This arm links a tilt pivot to the plate that carries a 100 kg board, and takes the drive's torque of 460 N m, and 560 N m at its peak, from a gear sector bolted to its inner face. From the pivot's axis, the carrying plate's back lies 129.8 mm away; it is 136 mm wide, and the arm is welded to it, as is a second arm on the same pivot. The pivot's bush has a 34 mm body, 24 mm long, with a 2 mm flange outside, and also centres the sector. The sector's M10 screws lie 45 mm out on the centreline and 75 mm out, 22 mm to each side, with a 10 mm dowel between those two. From the sector's face to the housing wall there are 21.5 mm. Twenty machines are built a year.

The gap decides the thickness. Of 21.5 mm, the bush's flange takes 2 and I want 0.5 free, so the arm is 19 mm thick. That has room for M10 threads of one and a half diameters, and leaves 5 mm of the bush to centre the sector.

I laser-cut it from S355, which welds well to the carrying plate. It is round at the pivot with a 35 mm radius, and widens to 116 mm at the plate, for a long weld that still leaves 10 mm at each edge for the bead.

The dowel carries the torque: the peak of 560 N m at 75 mm is 7.5 kN, or 95 MPa of shear in a 10 mm pin. The screws only clamp.

Welding pulls the arm out of true, so its faces, the 34 mm bore and the sector's holes are machined afterwards. The dowel hole is reamed through arm and sector together.

The part in build123d (millimetres):

```python
"""Sector arm."""

from functools import cache
from build123d import *

DOWEL_FIT = 0.03
YOKE_T = 19
YOKE_R = 35
YOKE_HALF = 58
YOKE_FLARE = 30
BUSH_OD = 34
SECTOR_SCREWS = ((-45, 0), (-75, 22), (-75, -22))
SECTOR_DOWEL = (-75, 0)
SECTOR_DOWEL_D = 10
FACE_Z = 140
SHOULDER_L = 12
SLIDE_T = 1.5
SLIDE_PLAY = 0.3
YOKE_PLATE_T = SHOULDER_L - 2 * SLIDE_T - SLIDE_PLAY
YOKE_PLATE_Z = FACE_Z - SLIDE_T - YOKE_PLATE_T
UP = (0, 0, 1)


def aim(x, y, z, way=UP):
    """The place of a hole's mouth or a screw's head, looking that way."""
    return Location(Plane((x, y, z), z_dir=way))


HANG = (Align.CENTER, Align.CENTER, Align.MAX)


def cut_outs(d, points):
    """Round holes in the sketch at hand."""
    with Locations(*points):
        Circle(d / 2, mode=Mode.SUBTRACT)


def drilled(d, depth, places):
    """Holes through a wall of that depth."""
    with Locations(*places):
        Cylinder(d / 2, depth, align=HANG, mode=Mode.SUBTRACT)


def yoke_arm_blank():
    """Both arms are welded to the carrying plate, and then bored in line."""
    with BuildSketch() as blank:
        Polygon((0, -YOKE_R), (0, YOKE_R), (YOKE_FLARE - FACE_Z, YOKE_HALF), (-YOKE_PLATE_Z, YOKE_HALF), (-YOKE_PLATE_Z, -YOKE_HALF), (YOKE_FLARE - FACE_Z, -YOKE_HALF), align=None)
        Circle(YOKE_R)
        cut_outs(BUSH_OD, [(0, 0)])
    return blank.sketch


@cache
def make_sector_arm():
    with BuildPart() as arm:
        extrude(yoke_arm_blank(), amount=YOKE_T, dir=UP)
        drilled(10, YOKE_T, [aim(x, y, YOKE_T) for x, y in SECTOR_SCREWS])
        drilled(SECTOR_DOWEL_D - DOWEL_FIT, YOKE_T, [aim(*SECTOR_DOWEL, YOKE_T)])
    return arm.part


result = make_sector_arm()
```
